In a 600 W, 13.56 MHz matching unit, one conductor joins the input to the ends of two variable capacitors and holds those ends up.

Coordinates: y outward from the chamber wall, x right, z up.
- Two ceramic pillars end at y = 32, at (x -160, z 150) and (-160, 235), with M6 threads.
- One capacitor, 1.65 kg, ends at x = -132 on the axis y 72, z 232. The other, 0.77 kg, ends at the same x on y 72, z 155, through a round 25 mm spacer. Both have M6 threads and lie to the right.
- The input comes from the left as a 10 mm rod, end at x = -134, y 72, z 185, tapped M4.

The far ends of the capacitors are carried elsewhere. Expect about 22 A through each and 173 V to earth. The earthed case begins at x = -218 and y = 2. Dry air. 60 a year.

The pillars face outward and the capacitors face left, so the natural shape is an angle: a foot on the pillars and a leg across the capacitor ends. One piece of 2 mm copper fills the gap between the input rod at -134 and the capacitors at -132, and joins all three.

It is 117 mm tall, 20 mm beyond each capacitor axis. The foot is 42 mm long and the leg reaches 22 mm past the axes. Half the capacitors' weight, about 12 N, acts along the sheet's height, where it is very stiff. The foot stays 30 mm from the earthed floor and 44 mm from the side.

At 13.56 MHz the current uses only some 0.02 mm of the surface, so a wide sheet beats a thick bar. Silver plating, 10 µm, keeps surface and joints conducting well as they age. The blank is laser cut with four 6.6 mm holes and one of 4.5, then bent once to a 2 mm inside radius.

The model, in build123d:

```python
"""Input strap."""

from build123d import *

STANDOFF_L = 30
MATCH_T = 2
CAP_Y = 72
TUNE_Z = 155
LOAD_Z = 232
JACK_Z = 185
CAP_X = 8
LOAD_L = 140
INPUT_X = CAP_X - LOAD_L
MATCH_STANDOFFS = [(-160, 150), (-160, 235)]
CLEARANCE = {3: 3.4, 4: 4.5, 5: 5.5, 6: 6.6, 8: 9}  # ISO 273, medium
CUT = Mode.SUBTRACT


def across(axis, level):
    return {"X": Plane.YZ.offset(level), "Y": Plane.XZ.offset(-level), "Z": Plane.XY.offset(level)}[axis]


def prism(sketch, axis, start, end, mode=Mode.ADD):
    extrude(across(axis, min(start, end)) * sketch, amount=abs(end - start), dir=getattr(Axis, axis).direction, mode=mode)


def circles(d, *places):
    with BuildSketch() as sketch:
        with Locations(*(places or [(0, 0)])):
            Circle(d / 2)
    return sketch.sketch


def outline(*corners):
    """A polygon; a third number rounds that corner."""
    with BuildSketch() as sketch:
        Polygon(*[c[:2] for c in corners], align=None)
        for u, v, radius in (c for c in corners if len(c) == 3):
            fillet(sketch.vertices().sort_by_distance((u, v, 0))[0], radius)
    return sketch.sketch


def folded(t, *corners):
    """The section of a bent sheet that lies to the left of the line. The inside radius is t, or a corner's third number."""
    points = [Vector(*c[:2]) for c in corners]
    lefts = [Vector(0, 0, 1).cross(b - a).normalized() for a, b in zip(points, points[1:])]
    near, far = [], []
    for corner, point, a, b in zip(corners, points, [lefts[0], *lefts], [*lefts, lefts[-1]]):
        other, turn = point + (a + b) * (t / (1 + a.dot(b))), a.cross(b).Z
        r = corner[2] if len(corner) == 3 else t
        radii = [(), ()] if abs(turn) < 1e-6 else [(r + t,), (r,)] if turn > 0 else [(r,), (r + t,)]
        near.append((point.X, point.Y, *radii[0]))
        far.append((other.X, other.Y, *radii[1]))
    return outline(*near, *far[::-1])


def bore(d, axis, start, end, *places):
    prism(circles(d, *places), axis, start, end, CUT)


x, y = INPUT_X, MATCH_T + STANDOFF_L
with BuildPart() as strap:
    prism(folded(MATCH_T, (x - 42, y), (x, y), (x, CAP_Y + 22)), "Z", TUNE_Z - 20, LOAD_Z + 20)
    bore(CLEARANCE[6], "Y", y, y + MATCH_T, *MATCH_STANDOFFS)
    bore(CLEARANCE[6], "X", x - MATCH_T, x, (CAP_Y, TUNE_Z), (CAP_Y, LOAD_Z))
    bore(CLEARANCE[4], "X", x - MATCH_T, x, (CAP_Y, JACK_Z))

result = strap.part
```
